- Holds the cross pin of a leg and swivels in a joint housing.
- Datum: the joint's mounting face, with heights along the swivel axis. The housing itself begins at 5 mm, on top of a cover.
- Two taper roller bearings, bore 25 mm, lie at 7 to 22 and 25 to 40 mm. An M25 × 1.5 lock nut draws them together from below, with a tab washer whose inner tab is 5 mm wide. There is room down to -3 mm.
- A seal runs on 37 mm, between 40.5 and 44.5 mm, where the housing ends.
- Cross pin: 16 mm, axis at 88 mm, 46 mm between head and nut. It must not turn in the fork.
- The leg's eye is 36 mm round and 23.7 mm wide over its washers. From 30 mm off the pin it is fully round.
- The leg leans up to 79° from the swivel axis and pushes with up to 11 kN.
- 720 a year.

The worst case is 11 kN at 79°. It bends the 25 mm shank at the top of the upper bearing, 48 mm below the pin: 11,000 × sin 79° × 48 / 1,534 mm³ = 338 N/mm². Normalised C45 yields at about 305, so the fork is 42CrMo4.

Shank, thread and 60 mm head are turned. Then the slot and the flats are milled, and the pin's hole is made through both ears at once so that it lines up.

The 24 mm slot leaves the eye 0.3 mm of end play, and its floor is 14 mm clear of the eye. Flats 46 mm apart leave ears of 11 mm. The hole is 15.98 mm, so the pin presses in and stays still. Shoulders of 15 mm radius keep the ears within about 28 mm of the pin along a fully leaning leg, short of its round part. A keyway takes the washer's tab.

The model, in CadQuery:

```python
"""Fork."""

import math
import cadquery as cq

LEAD_IN = 0.5
PIN_H = 88
TAPER = (25, 47, 15)
TAPER_Z = 7
WEB_Z = TAPER_Z + TAPER[2]
WEB_T = 3
TAPER_TOP = WEB_Z + WEB_T + TAPER[2]
FORK_SEAL = (37, 47, 4)
KM5 = (25, 38, 7, 1.5)  # ISO 2982-2: thread, outside, height, pitch
MB5 = (25.1, 32, 42, 1.25, 5, 10.5, 13)  # ISO 2982-2: bore, face, over the tabs, thickness, a tab's width, inner tab from the axis, outer tabs
TAB_PLAY = 0.2
FORK_D, FORK_Z, FORK_TOP, FORK_ROUND, FORK_FLATS, SHANK_END = 60, 45, 108, 15, 46, -2
SLOT_W, SLOT_FLOOR = 24, 56
SLOT_LEAD = 1.5  # leads the eye into the slot
PIN_D = 16
EAR_BORE = PIN_D - 0.02  # P6: the pin is pressed into both ears


def broken(points):
    """An outline whose corners (a, b, size) are chamfered by that size."""
    out = []
    for k, p in enumerate(points):
        for q in (points[k - 1], points[(k + 1) % len(points)])[: 2 if len(p) > 2 else 1]:
            f = p[2] / math.dist(p[:2], q[:2]) if len(p) > 2 else 0
            out.append((p[0] + (q[0] - p[0]) * f, p[1] + (q[1] - p[1]) * f))
    return out


def half(points):
    """The half section of a round piece, as (diameter, z, chamfer)."""
    return cq.Workplane("XZ").polyline(broken([(p[0] / 2, *p[1:]) for p in points])).close()


def cross_bore(x, z, d):
    """A hole along x, with a lead-in where its pin or bearing enters."""
    bore = cq.Workplane("YZ", origin=(-x, 0, z)).circle(d / 2).extrude(2 * x)
    lead = cq.Solid.makeCone(d / 2 + LEAD_IN, d / 2, LEAD_IN, cq.Vector(x, 0, z), cq.Vector(-1, 0, 0))
    return bore.union(cq.Workplane(obj=lead))


def flats(across, z0, z1):
    return (
        cq.Workplane("XY", origin=(0, 0, z0))
        .pushPoints([(s * (across / 2 + 10), 0) for s in (-1, 1)])
        .rect(20, 80)
        .extrude(z1 - z0)
    )


def tab_way(washer, z0, z1):
    """The keyway for a washer's inner tab, on the +x side of a thread: open at z0, and of full width to z1."""
    wide, floor = washer[4], washer[5] - TAB_PLAY
    return (
        cq.Workplane("YZ", origin=(floor, 0, (z0 + z1) / 2))
        .slot2D(z1 - z0 + wide, wide, 90)
        .extrude(wide)
    )


FORK_SHANK = [(KM5[0], SHANK_END, 1.2), (KM5[0], TAPER_Z), (KM5[0] - 2.4, TAPER_Z), (KM5[0] - 2.4, TAPER_Z + 3), (TAPER[0], TAPER_Z + 3),
              (TAPER[0], TAPER_TOP), (FORK_SEAL[0], TAPER_TOP, LEAD_IN), (FORK_SEAL[0], FORK_Z), (FORK_D, FORK_Z, 0.5)]
FORK_TAB_WAY = (MB5, SHANK_END, TAPER_Z + 1)


def solid_section(outside):
    return [(0, outside[0][1]), *outside, (0, outside[-1][1])]


slot = (
    cq.Workplane("XY", origin=(0, 0, SLOT_FLOOR))
    .rect(SLOT_W, 2 * FORK_D)
    .extrude(FORK_TOP)
)
slot_lead = (
    cq.Workplane("XZ", origin=(0, 0, FORK_TOP))
    .polyline([
        (-SLOT_W / 2 - SLOT_LEAD, 0),
        (-SLOT_W / 2, -SLOT_LEAD),
        (SLOT_W / 2, -SLOT_LEAD),
        (SLOT_W / 2 + SLOT_LEAD, 0),
    ])
    .close()
    .extrude(FORK_D, both=True)
)

fork = (
    half(solid_section(FORK_SHANK + [(FORK_D, FORK_TOP)]))
    .revolve(360, (0, 0, 0), (0, 1, 0))
    .faces(">Z")
    .edges("%CIRCLE")
    .fillet(FORK_ROUND)
    .cut(flats(FORK_FLATS, FORK_Z, FORK_TOP))
    .cut(slot)
    .cut(slot_lead)
    .cut(cross_bore(FORK_FLATS / 2, PIN_H, EAR_BORE))
    .cut(tab_way(*FORK_TAB_WAY))
)

result = fork
```
